Pressing a lever on our dividing head draws back a sprung index plunger by 8 mm. The part between the two is yours; 600 a year.

Sizes are in mm from the housing's back. From there a pocket 28 across goes 31.2 deep, and a 16 bore continues to a pad at 44. The shaft goes in from the back and must stay in place once the lever is on.

The plunger is 20 round and crosses 24 from the back. It has a rack of module 1.25 with 20° flanks, up to 14 long, whose pitch line passes 12.5 from your axis. With the plunger seated, a rack gap faces you and the lever stands 54° anticlockwise from there, seen from the front.

The lever's hub, 16 bore, lies from 44.2 to 62.2. A 4 mm pin crosses it at 53.2, 45° clockwise from the lever.

The plunger's spring pushes with up to 208 N. Some oil and coolant get in.

Module 1.25 with the pitch line at 12.5 mm gives a gear of 20 teeth. The 8 mm stroke then takes 8 / 12.5 rad = 37 degrees, and the spring's torque is 208 N × 12.5 mm = 2.6 N m.

Gear and shaft are one piece of 42CrMo4, turned, hobbed and blackened, so no key or press fit has to carry that torque. The gear is 14 mm wide, which covers the rack's longest gaps.

The gear's front face stops against the pocket's floor with 0.2 mm of play. With the lever pinned on in front, the shaft can't come out either way.

At the back a collar of 27.96 mm runs in the pocket. Without it the shaft would be held only in the 12.8 mm of bore in front, and the rack would tilt it. The gear is 27.5 mm across, so both go in through the same pocket. The 4 mm pin hole is placed so that a tooth meets the rack gap when the lever is at rest.

CAD program (CadQuery, mm):

```python
"""Release shaft. z = 0 is the housing's back."""

from math import acos, cos, degrees, pi, radians, sin, tan
import cadquery as cq

FIT = 0.04
SLIP = 0.2
PLUNGER_Z = 24
RACK_MODULE = 1.25
RACK_BACKLASH = 0.1
GEAR_TEETH = 20
GEAR_W = 14
SHAFT_D = 16
COLLAR_D = 28
COLLAR_T = 4.5
GEAR_PAD_H = 44
PIN_D = 4
PIN_ANGLE = -45
LEVER_W = 18
GEAR_R = RACK_MODULE * GEAR_TEETH / 2
GEAR_TOP = PLUNGER_Z + GEAR_W / 2
LEVER_Z = GEAR_PAD_H + SLIP


def polar(radius, angle):
    return radius * cos(radians(angle)), radius * sin(radians(angle))


def tooth_space(pitch_r, pressure_angle, width, root_r, tip_r):
    """The space between two involute teeth, on +x; width is taken on the pitch circle."""
    base_r = pitch_r * cos(radians(pressure_angle))

    def half_angle(r):
        roll, at_pitch = acos(min(base_r / r, 1)), radians(pressure_angle)
        return degrees(width / 2 / pitch_r + tan(roll) - roll - tan(at_pitch) + at_pitch)

    radii = (root_r, base_r, (base_r + tip_r) / 2, tip_r)
    root, base, middle, tip = (polar(r, half_angle(r)) for r in radii)
    low_root, low_base, low_middle, low_tip = (polar(r, -half_angle(r)) for r in radii)
    return (
        cq.Workplane("XY")
        .moveTo(root_r, 0)
        .lineTo(*root)
        .lineTo(*base)
        .threePointArc(middle, tip)
        .lineTo(tip_r + 1, 0)
        .lineTo(*low_tip)
        .threePointArc(low_middle, low_base)
        .lineTo(*low_root)
        .close()
    )


SHAFT = [
    (0, 0.5), ((COLLAR_D - FIT) / 2, 0.5), ((COLLAR_D - FIT) / 2, COLLAR_T), (SHAFT_D / 2, COLLAR_T), (SHAFT_D / 2, GEAR_TOP - GEAR_W),
    (GEAR_R + RACK_MODULE, GEAR_TOP - GEAR_W), (GEAR_R + RACK_MODULE, GEAR_TOP), ((SHAFT_D - FIT) / 2, GEAR_TOP),
    ((SHAFT_D - FIT) / 2, LEVER_Z + LEVER_W), (0, LEVER_Z + LEVER_W),
]

space = (
    tooth_space(GEAR_R, 20, pi * RACK_MODULE / 2 + RACK_BACKLASH, GEAR_R - 1.25 * RACK_MODULE, GEAR_R + RACK_MODULE)
    .extrude(GEAR_W)
    .translate((0, 0, GEAR_TOP - GEAR_W))
    .val()
)
spaces = (
    cq.Workplane("XY")
    .polarArray(0, 180 / GEAR_TEETH, 360, GEAR_TEETH)
    .eachpoint(lambda loc: space.moved(loc))
)
pin_hole = (
    cq.Workplane(cq.Plane(origin=(0, 0, LEVER_Z + LEVER_W / 2), xDir=(0, 0, 1), normal=(*polar(1, PIN_ANGLE), 0)))
    .circle(PIN_D / 2)
    .extrude(SHAFT_D / 2, both=True)
)

shaft = (
    cq.Workplane("XZ")
    .polyline(SHAFT)
    .close()
    .revolve(360, (0, 0, 0), (0, 1, 0))
    .faces("<Z or >Z")
    .edges()
    .chamfer(0.5)
    .cut(spaces)
    .cut(pin_hole)
)

result = shaft
```
